- Turned by a rotary switch's shaft, 90 degrees clockwise from OFF to ON, it drives the cam and snaps into both positions.
- Heights count from the deck's front face, angles from the detents' line at OFF.
- Shaft: 5 mm square, ending at 1.8 mm. An M3 x 6 dog-point screw locks it at 13.8 mm, 180 degrees.
- Cam: 8.9 (at 0 degrees) x 6.5 mm seat from -4.2 to 0.2 mm, inside the deck's 14.3 mm bore.
- Detents at 0 and 180 degrees, from 0.4 to 6.4 mm: noses of 2 mm radius, centred 7.6 mm from the axis at rest, retreating 3.5 mm. Each presses with 68 to 136 N.
- Lid: underside at 6.8 mm, bore 16.9 mm. Its recess, 22.2 mm across and 2 mm deep, holds 45-degree stops at 90 and 270 degrees.
- Up to 4 N m through the shaft. A push on it must end on the deck.
- Greased; 50,000 a year.

One moulding in PA6-GF30 turns the cam, works the detents and meets the end stops, so no play adds up between these three. The glass fibre gives the stiffness that the stops and the socket need.

Four points put a valley every 90 degrees, with the crest halfway. They reach 9.1 mm from the axis, past the deck's bore of 7.15 mm radius. A push on the shaft therefore ends on the deck and not in the cam.

Two lugs, each 45 degrees wide, run between the lid's 45-degree stops, which leaves 180 - 45 - 45 = 90 degrees of travel. At 4 N m each lug takes 4,000 / (2 x 9.4) = 213 N. It bears on about 2.0 x 1.8 mm, so on some 60 MPa.

The neck is 16.6 mm across, which leaves about 5.6 mm of wall for the M3 thread, drilled and tapped after moulding. The shaft's socket narrows from 5.35 to 5.1 mm for draft. The stub for the cam measures 9 x 6.6 mm, a 0.1 mm press fit, and is cored to 2 mm walls.

The part in CadQuery (millimetres):

```python
"""Star wheel. Z = 0 lies 53.2 mm behind the deck's front face, +Z points to the front, and +X is 0 degrees."""

from math import asin, atan2, cos, radians, sin, sqrt, tan
import cadquery as cq

DRAFT = 0.5
FIT = 0.2
HEAD_TOP = 60
LID_T = 4
DECK_TOP = 53.2
STUB = (9, 6.6)
STUB_L = 4
FLANK_AT, FLANK_R, CREST_R, STOP_R, STOP_ARC = (1.6, 4.3), 5.4, 1, 10.4, 45  # greased four-pointed star, and end stops
STAR_Z, STAR_TOP = DECK_TOP + FIT, HEAD_TOP - FIT
NECK_D, NECK_TOP, SOCKET_Z = 16.6, 70, 55
LOCK_Z = 67
LOCK_D = 3
CREST = sum(FLANK_AT) / sqrt(2) + sqrt((FLANK_R - CREST_R) ** 2 - (FLANK_AT[1] - FLANK_AT[0]) ** 2 / 2) + CREST_R
SHAFT = 5
SKIN = 2


def up(z):
    return cq.Workplane("XY", origin=(0, 0, z))


def polar(r, angle):
    return r * cos(radians(angle)), r * sin(radians(angle))


def sector(plane, r, start, end):
    return (
        plane.moveTo(0, 0)
        .lineTo(*polar(r, start))
        .threePointArc(polar(r, (start + end) / 2), polar(r, end))
        .close()
    )


def star(z, inset):
    """Outline of the star at height z, drawn in by inset all round."""
    x, y = FLANK_AT
    r = FLANK_R - inset
    crest_at = (CREST - CREST_R) / sqrt(2)
    first, last = -asin(y / r), atan2(crest_at - y, crest_at - x)
    notch, middle, end = [(x + r * cos(a), y + r * sin(a)) for a in (first, (first + last) / 2, last)]
    notch = (notch[0], 0)
    tip = ((CREST - inset) / sqrt(2),) * 2
    point = [middle, end, tip, end[::-1], middle[::-1], notch[::-1]]

    outline = up(z).moveTo(*notch)
    for c, s in ((1, 0), (0, 1), (-1, 0), (0, -1)):
        p = [(c * px - s * py, s * px + c * py) for px, py in point]
        outline = outline.threePointArc(p[0], p[1]).threePointArc(p[2], p[3]).threePointArc(p[4], p[5])
    return outline.close().val()


def make_star_wheel():
    """Its points lie on the deck and take a push on the shaft, which so never reaches the contacts."""
    # Star, cored stub for the cam, stop lugs
    draft = tan(radians(DRAFT))
    wheel = cq.Workplane(
        obj=cq.Solid.makeLoft([star(STAR_TOP, 0), star(STAR_Z, (STAR_TOP - STAR_Z) * draft)], True)
    )
    stub = up(STAR_Z).rect(*STUB).rect(*[size - 2 * SKIN for size in STUB]).extrude(-STUB_L)
    neck = up(STAR_TOP).circle(NECK_D / 2).extrude(NECK_TOP - STAR_TOP, taper=DRAFT)
    for a in (45, 225):
        lug = sector(up(STAR_TOP), STOP_R, a - STOP_ARC / 2, a + STOP_ARC / 2).extrude(LID_T - SKIN)
        neck = neck.union(lug)

    width = SHAFT + 0.35
    depth = NECK_TOP - SOCKET_Z
    socket_width = width - 2 * depth * draft
    socket = (
        up(NECK_TOP)
        .rect(width, width)
        .workplane(offset=-depth)
        .rect(socket_width, socket_width)
        .loft(ruled=True)
    )
    return wheel.union(stub).union(neck).cut(socket)


# M3 for the shaft's lock screw
lock = cq.Workplane("YZ").center(0, LOCK_Z).circle(LOCK_D / 2).extrude(-NECK_D)

result = make_star_wheel().cut(lock)
```
